A pool robot's hood shuts against a fixed deck. This piece holds it until a wet finger lifts it. Distances count from its pivot axis, which lies across the robot; the deck is behind.

- Hood recess: 116 wide, floor 10 below the axis, finger entry from 34 in front. Its sides have 3.25 mm holes for 3 mm pins.
- Rests in the recess: 2 above the axis, 7 to 14 in front, beyond 55 each side of the middle.
- Way down to the catch: 41 wide, from 1.2 in front to 6.5 behind.
- Hood's wall before that way: 84 wide, from 1.2 to 3.5 in front, up to 2 above the axis. It stops the leg at 15°.
- Deck's catch: underside 17 below, from 6.5 to 9.6 behind, rising rearward at 18°.
- Spring: 6 mm coil, 17.5 below the axis, seated 10.5 in front; 4 N at 13 long, 17.5 free.
- Release within 15° and 10 N; the hood must push shut.
- Holds 5 N of uplift. Sun, chlorinated water. 20,000 a year.

The piece is a lever with a finger lip above and a hook below. I mould it in PC-ABS, which is tough enough for the thin barbs.

The lip reaches 19.6 mm in front of the pivot. At 15° the spring gives about 8 N, which is some 7 N at the lip.

A leg 40 wide and 3 thick goes down to two barbs, each 9 wide and 4.4 proud. They lie 0.25 under the catch. Seen from the pivot, the middle of the catch would need a slope of 26° to be neutral. Its 18° leaves 8°, which friction of 0.2 and the spring hold. The barbs' undersides are ramps, so a push on the hood swings the leg aside.

A window through the leg above each barb lets the mould form the hooking face without a slide. Only the pin bores need side pins. A short peg centres the spring.

CAD program (CadQuery, mm):

```python
"""Latch. The orange latch. Its lip is lifted, and its leg swings out from under the deck's catch wall.

y runs rearward and z up. The origin isn't on the pivot axis, which lies at y = -30, z = 199.
"""

import math
import cadquery as cq

DRAFT = 0.7
SHUT_DRAFT = 3
LATCH_Y = -30.0
LATCH_Z = 199.0
LATCH_PIN = 3.0
SEAM_Y = -23.0
CATCH_Y = (SEAM_Y - 0.3, SEAM_Y + 2.9)
CATCH_Z = 182.0
CATCH_SLOPE = 18
BARB_X = (8.0, 17.0)
LATCH_HALF, LATCH_REAR, LATCH_EAR, LATCH_LEG, LATCH_REST = 57.5, -25.8, 4.0, 20.0, 201.0
SPRING_Z = 181.5
SPRING_Y = (-40.5, -27.5)


def lean(length, angle=DRAFT):
    return abs(length) * math.tan(math.radians(angle))


def across(x0, x1, *outline):
    """A closed outline in side view, corners (y, z), drawn out across the robot."""
    return cq.Workplane("YZ", origin=(x0, 0, 0)).polyline(outline).close().extrude(x1 - x0)


def both(shape):
    """A feature of the right side, and its twin on the left."""
    return shape.mirror("YZ", union=True)


def catch_z(y):
    """The catch's underside slopes toward the latch's pivot, so that a pull doesn't open it."""
    return CATCH_Z + lean(1, CATCH_SLOPE) * (y - CATCH_Y[0])


def barb(*outline):
    """An outline (y, z) at each of the latch's barbs; they narrow toward their tips."""
    (x0, x1), (y0, y1) = BARB_X, (SPRING_Y[1] - 2, CATCH_Y[1] + 1)
    inset = lean(y1 - y0, SHUT_DRAFT)
    plan = [(x0 - inset, y0), (x1 + inset, y0), (x1, y1), (x0, y1)]
    column = cq.Workplane("XY", origin=(0, 0, 170)).polyline(plan).close().extrude(20)
    return both(column.intersect(across(x0 - 1, x1 + 1, *outline)))


def barb_windows():
    y0, y1 = SPRING_Y[1] - 1, CATCH_Y[1]
    foot, top = catch_z(SPRING_Y[1] + 3) - 0.25, catch_z(y1) + 0.05
    return barb((y0, foot), (y1, foot), (y1, top), (y0, top + lean(y1 - y0, SHUT_DRAFT)))


def tapered(x0, x1):
    plan = [
        (x0, LATCH_REAR + 7),
        (x1, LATCH_REAR + 7),
        (x1 - lean(36), LATCH_REAR - 29),
        (x0 + lean(36), LATCH_REAR - 29),
    ]
    return cq.Workplane("XY", origin=(0, 0, 170)).polyline(plan).close().extrude(45)


top = [(-51, 206.9), (-40, 208.6), (LATCH_REAR + 1, 209.4)]
lip = [(-LATCH_HALF - 1, -37.5), (-45, -44), (-26, -48.8), (0, -49.6), (26, -48.8), (45, -44), (LATCH_HALF + 1, -37.5)]
leg_y = SPRING_Y[1]
root, tip = catch_z(leg_y + 3) - 0.25, catch_z(CATCH_Y[1]) - 0.25

plate = (
    cq.Workplane("YZ", origin=(-60, 0, 0))
    .spline(top)
    .lineTo(LATCH_REAR + 1, 204.95)
    .lineTo(-51, 205.25)
    .close()
    .extrude(120)
)
latch = (
    cq.Workplane("XY", origin=(0, 0, 190))
    .spline(lip)
    .lineTo(LATCH_HALF + 1, LATCH_REAR)
    .lineTo(-LATCH_HALF - 1, LATCH_REAR)
    .close()
    .extrude(25)
    .intersect(plate)
)
latch = latch.edges().filter(
    lambda edge: edge.Center().y < -40 and edge.Center().z > 206 and edge.Length() > 50
).fillet(1.1)

# Drooping corners
corner = cq.Wire.makePolygon(
    [cq.Vector(44, -50, 207), cq.Vector(60, -50, 202.6), cq.Vector(60, -50, 212), cq.Vector(44, -50, 212)],
    close=True,
)
droop = cq.Solid.extrudeLinear(cq.Face.makeFromWires(corner, []), cq.Vector(0, 26, 7.6))
latch = latch.cut(both(cq.Workplane(obj=droop)))

# Ears for the pins, leg, two barbs under their windows, and the spring's peg
ear = [(-34.5, 197.5), (-32, 195.2), (LATCH_REAR, 195), (LATCH_REAR, 206.4)]
outer_ear = across(
    50, 60, (-38.4, 205.5), (-38.4, LATCH_REST + 0.03), (-36, LATCH_REST + 0.03), *ear
).intersect(tapered(LATCH_HALF - LATCH_EAR, LATCH_HALF + 2))
inner_ear = across(40, 52, (-36, 205.6), *ear).intersect(
    tapered(LATCH_HALF - LATCH_EAR - 8, LATCH_HALF - 8.5)
)
leg = across(
    -LATCH_LEG, LATCH_LEG,
    (LATCH_REAR, 207), (leg_y - 1.3, 207), (leg_y - 1.3, 190), (leg_y, 186),
    (leg_y, 176), (leg_y + 3, 176), (leg_y + 3, 186), (LATCH_REAR, 190),
)
rib = across(
    -LATCH_LEG, LATCH_LEG,
    (leg_y - 1, LATCH_Z + 0.8), (LATCH_Y - 1, LATCH_Z + 0.7),
    (LATCH_Y - 1, LATCH_Z - 0.7), (leg_y - 1, LATCH_Z - 0.8),
)  # close to the hood's wall, however it turns
barbs = barb(
    (leg_y + 1, 176), (leg_y + 3, 176), (CATCH_Y[1], tip - 1),
    (CATCH_Y[1], tip), (leg_y + 3, root), (leg_y + 1, root),
)
spring_peg = cq.Solid.makeCone(2.2, 1.9, 5, cq.Vector(0, leg_y, SPRING_Z), cq.Vector(0, -1, 0))
pin_holes = both(
    cq.Workplane("YZ", origin=(44, 0, 0))
    .moveTo(LATCH_Y, LATCH_Z)
    .circle((LATCH_PIN - 0.02) / 2)
    .extrude(16)
)

latch = (
    latch.union(both(outer_ear))
    .union(both(inner_ear))
    .union(leg)
    .union(rib)
    .cut(barb_windows())
    .union(barbs)
    .union(cq.Workplane(obj=spring_peg))
    .intersect(tapered(-LATCH_HALF, LATCH_HALF))
    .cut(pin_holes)
)

result = latch
```
